A stock wheel has to be joined to a 3 mm gearmotor shaft, and the joint must set the wheel's place along the axle. Measure from the outer face of the 6 mm clip on the shaft.

- Shaft: ends at 14.85 mm; a flat, 1 mm from the shaft's centre, runs from 3.85 mm to the end.
- Wheel: hexagonal bore 12.85 mm across flats; its 7 mm thick boss starts at 5.15 mm.
- Encoder star: 0.5 mm thick, against the boss's inner side, with a 13 mm hexagonal hole. A sensor on the motor side must see it from 8.5 mm radius outward.

The drive gives up to 19 mN m in both directions, and a hand can load the wheel with 50 N. Students must be able to change the wheel without losing the axial setting. Indoor use. Quantity: 1,000 a year.

Aluminium 6061-T6 is light and machines cleanly. The hub is turned from bar; then its hexagon is milled and the screw hole drilled and tapped.

A 5 mm neck, 3.15 mm long, stops against the clip and sets the wheel's position without a gauge. Next comes a 15 mm flange, 1.5 mm thick. It backs the star but stays inside the 17 mm circle where the marks begin.

The hexagon is 12.7 mm across flats and slides into the wheel with 0.15 mm play. Its corners are turned to 14.4 mm. Beyond the boss, a groove 11.9 mm in diameter and 1 mm wide takes a half-inch snap ring, 0.9 mm thick. The wheel has 0.25 mm end play: 0.15 mm before the groove and 0.1 mm from the ring's own play in it.

An M3 set screw bears on the shaft's flat and carries torque both ways. It sits under the wheel, which covers it, so changing a wheel leaves the hub's setting alone.

The model, in CadQuery:

```python
"""Hub.

z runs outward along the shaft from the flange's inner face; the clip's outer face is at z = -3.15.
WHEEL_X, HUB_X and FACE_X (the gearmotor's front face) are measured along the axle from midway between the two wheels.
"""

import math

import cadquery as cq

CHAMFER = 0.3
WHEEL_X = 52.8
BOSS_W = 7
TARGET_T = 0.5
HEX_AF = 12.7
HEX_CORNER_D = 14.4
HEX_LEAD = 0.5
WHEEL_PLAY = 0.15
FLANGE_D, FLANGE_W, NOSE_D, HUB_L = 15, 1.5, 12.6, 12
RING_GROOVE_D = 11.9
RING_GROOVE_W = 1
HUB_X = WHEEL_X - BOSS_W / 2 - TARGET_T - FLANGE_W
SET_SCREW_AT = 4.5
FACE_X = 41
COLLAR_L = 2.5
SHAFT_D = 3
CLIP_T = 0.6
CLIP_Z = COLLAR_L + 0.05
NECK_D, NECK_L = 5, HUB_X - FACE_X - CLIP_Z - CLIP_T  # the hub's neck stops on the clip, and so sets the track and the encoder's gap

GROOVE_Z = FLANGE_W + TARGET_T + BOSS_W + WHEEL_PLAY

flange, corner, groove, nose = FLANGE_D / 2, HEX_CORNER_D / 2, RING_GROOVE_D / 2, NOSE_D / 2
hex_cut = (
    cq.Workplane("XY", origin=(0, 0, FLANGE_W))
    .circle(FLANGE_D)
    .polygon(6, HEX_AF / math.cos(math.pi / 6))
    .extrude(HUB_L)
)
set_screw = cq.Workplane("XZ", origin=(0, HEX_AF / 2, SET_SCREW_AT)).circle(3 / 2).extrude(HEX_AF / 2)  # tapped M3

hub = (
    cq.Workplane("XZ")
    .polyline([(0, 0), (flange, 0), (flange, FLANGE_W), (corner, FLANGE_W), (corner, GROOVE_Z - HEX_LEAD), (corner - HEX_LEAD, GROOVE_Z), (groove, GROOVE_Z),
               (groove, GROOVE_Z + RING_GROOVE_W), (nose, GROOVE_Z + RING_GROOVE_W), (nose, HUB_L), (0, HUB_L)])
    .close()
    .revolve(360, (0, 0, 0), (0, 1, 0))
    .faces("<Z or >Z").edges().chamfer(CHAMFER)
    .faces("<Z").workplane().circle(NECK_D / 2).extrude(NECK_L)
    .cut(hex_cut)
    .faces(">Z").workplane().cskHole(SHAFT_D, SHAFT_D + 2 * CHAMFER, 90)
    .faces("<Z").workplane().cskHole(SHAFT_D, SHAFT_D + 2 * CHAMFER, 90)
    .cut(set_screw)
)

result = hub
```
